- Job: keep two battery blocks from jumping when a vehicle crosses floor joints.
- The blocks stand side by side with 4 mm between them. Together they weigh 48 kg. Their tops are level and 260 mm wide, measured along the gap.
- Two upright M6 rods stand in line with the gap, 155 mm to each side of its middle. Their nuts pull the part down.
- Live terminals, 18 mm across, stand 86 mm to either side of the gap's line. A fuse on one of them reaches to 41 mm from that line. Keep clear of them all.
- The blocks stand in a loose steel tray of 5 kg, which only this part holds down.
- Load: a jolt of 1 g upward on blocks and tray, 520 N in all.
- It comes off at each battery change, upward between two rails 352 mm apart. Two battery leads cross above it, the fused one by 20 mm and the link between the blocks by 34 mm, and are undone first.
- 300 a year, in a dry, vented bay.

One flat bar along the gap can hold both blocks. At 40 mm wide it rests 18 mm on each, and its edges, with 1 mm of sleeve on them, stay 56 mm from the terminals and 20 mm from the fuse.

Each rod takes 260 N. With the blocks pressing evenly over 260 mm, the bar bends most in the middle: 260 × (155 - 65) = 23 N m. A section of 40 × 6 mm then sees 98 MPa, so S235 is ample and the bar needs no folded edges.

It is laser-cut, 340 mm long, with 6.6 mm holes 310 mm apart and R8 corners that don't snag hands or cables. Zinc plating protects it, since paint under the nuts would crack at each battery change.

Zinc doesn't insulate, though. A bare bar is a conductor 340 mm long, and while it is lifted out it can fall across the two live terminals of one block, 200 mm apart along the gap, and short that block even with the link undone. So an insulating heat-shrink sleeve, 1 mm thick, covers its middle 290 mm. The nuts still seat on metal, and the bare ends are too far apart to touch two terminals at once. The bar's edges are deburred before plating, so that they don't cut the sleeve.

With the sleeve below and above it, the bar's top comes 2 mm higher, which leaves 18 mm to the fused lead and 32 mm to the link. The nuts sit 1 mm higher, and the rods still stand 2 mm out of them.

The part in build123d (millimetres):

```python
"""Clamp bar. y runs along the gap, and the origin is the middle of the underside."""

from build123d import *

SIDES = (-1, 1)  # the bar's two ends
CLEAR = {3: 3.4, 4: 4.5, 5: 5.5, 6: 6.6, 8: 9, 10: 11}
TIE_Y, CLAMP_BAR = 155, (40, 340, 6)  # the steel alone; an insulating sleeve, 1 thick, is shrunk over its middle 290


def holes(points, d, depth=None, on=Location()):
    """Holes square to the plane that on places."""
    with Locations(*(on * Pos(*p) for p in points)):
        Hole(d / 2, depth)


with BuildPart() as bar:
    with BuildSketch():
        RectangleRounded(*CLAMP_BAR[:2], 8)
    extrude(amount=CLAMP_BAR[2])
    holes([(0, s * TIE_Y) for s in SIDES], CLEAR[6])

result = bar.part
```
